A spraying drone of 52 kg stands on two skids, each carried by two legs that lean 22° inward. Design one leg. Distances run up the leg from the skid's axis.

- Foot: a clamp with a 20 mm bore joins leg and skid, which is itself 20 mm across. A 5 mm peg enters the leg from each side at 28 mm.
- Cross tube: 14 mm, to the other leg of the pair, at 100 mm. It is joined for good.
- Tank bracket: bore 20.15 mm, from 336 to 366 mm, with an M4 bolt across it at 350.
- Hub: a blind socket, bore 20.15 mm, whose floor is at 543 mm, with an M4 bolt at 527.
- Worst load: 510 N straight up at the skid.
- Chemicals, mud and daily washing.

The workshop needs 800 a year.

Because the leg leans, an upward push at the skid bends it, most of all where the tank bracket takes hold. The lever there is 336 × sin 22° = 126 mm, so the moment is 64 N m.

The neighbours' bores fix the outside at 20 mm; the wall is mine. At 1.5 mm the stress is 171 MPa, against about 240 at yield for 6061-T6. A 1 mm wall would see 238 and have nothing left.

It is stock tube, sawn to 533 mm and drilled. It starts 10 mm up, where it meets the skid's surface. The M4 bolts run fore and aft, so their holes lie where sideways bending causes least stress. The cross tube enters a 14 mm hole in one wall only and is TIG welded. The weld softens the metal, but at that height the moment is less than a third as large. Paint goes on after welding, as a thin wet coat of about 0.04 mm. The tank bracket has to slide down the painted leg with a bore of 20.15 mm, so the leg may measure 20.1 mm at most over its paint. That leaves 20.02 mm for the bare tube, and stock tube can be 0.1 mm oversize, so it is gauged before sawing and linished down to 20.02 mm where it is larger. Powder coat, at 0.06 to 0.1 mm a side, would bring it to between 20.12 and 20.2 mm and could jam.

CAD program (build123d, mm):

```python
"""Leg."""

import math
from collections import namedtuple
from build123d import *

Bore = namedtuple("Bore", "at along d depth tapped blind", defaults=(False, False))
X, Y, Z = Vector(1, 0, 0), Vector(0, 1, 0), Vector(0, 0, 1)
PITCH = {3: 0.5, 4: 0.7, 5: 0.8, 14: 1}
BASE = (Align.CENTER, Align.CENTER, Align.MIN)


def cos(angle):
    return math.cos(math.radians(angle))


ARM_Z = 565  # the arms' axes above the ground
PLATE_T = 2.5
PLATE_GAP = 48
BELLY_Z = -PLATE_GAP / 2 - PLATE_T
LEG_D = 20
LEG_WALL = 1.5
LEG_LEAN = 22
FOAM_D = 33
SKID_Z = FOAM_D / 2
BRACE_D = 14
BRACE_S = 100
LEG_MOUNT_SEAT = 20
LEG_MOUNT_BOLT = 36
BRACKET_Z = 345
BRACKET_BOLT = 4
MOUNT_S = (ARM_Z + BELLY_Z - SKID_Z) / cos(LEG_LEAN)
BRACKET_S = (BRACKET_Z - SKID_Z) / cos(LEG_LEAN)
LEG_TOP = MOUNT_S - LEG_MOUNT_SEAT
PEG_S = 28
PEG_D = 5
LEG_HOLES = [Bore((0, LEG_D / 2, BRACE_S), -Y, BRACE_D, LEG_D / 2), Bore((LEG_D / 2, 0, PEG_S), -X, PEG_D + 0.2, LEG_D + 1),
             *(Bore((0, LEG_D / 2, s), -Y, 4.2, LEG_D + 1) for s in (BRACKET_S - BRACKET_BOLT, MOUNT_S - LEG_MOUNT_BOLT))]


def round_bar(d, start, end, mode=Mode.ADD, along=Z, at=(0, 0, 0)):
    with Locations(Plane(Vector(at) + along * start, z_dir=along)):
        Cylinder(d / 2, end - start, align=BASE, mode=mode)


def drill(holes):
    """Blind tapped holes run on at the core size for three pitches, and end in the drill's point."""
    for h in holes:
        round_bar(h.d, -1, h.depth, Mode.SUBTRACT, h.along, h.at)
        if h.blind:
            core, deep = h.d - PITCH[h.d], h.depth + 3 * PITCH[h.d]
            round_bar(core, 0, deep, Mode.SUBTRACT, h.along, h.at)
            with Locations(Plane(Vector(h.at) + h.along * deep, z_dir=h.along)):
                Cone(core / 2, 0, 0.3 * core, align=BASE, mode=Mode.SUBTRACT)


def tube(d, wall, start, end, along=Z):
    round_bar(d, start, end, along=along)
    round_bar(d - 2 * wall, start, end, Mode.SUBTRACT, along)


with BuildPart() as leg:
    tube(LEG_D, LEG_WALL, LEG_D / 2, LEG_TOP)
    drill(LEG_HOLES)

result = leg.part
```
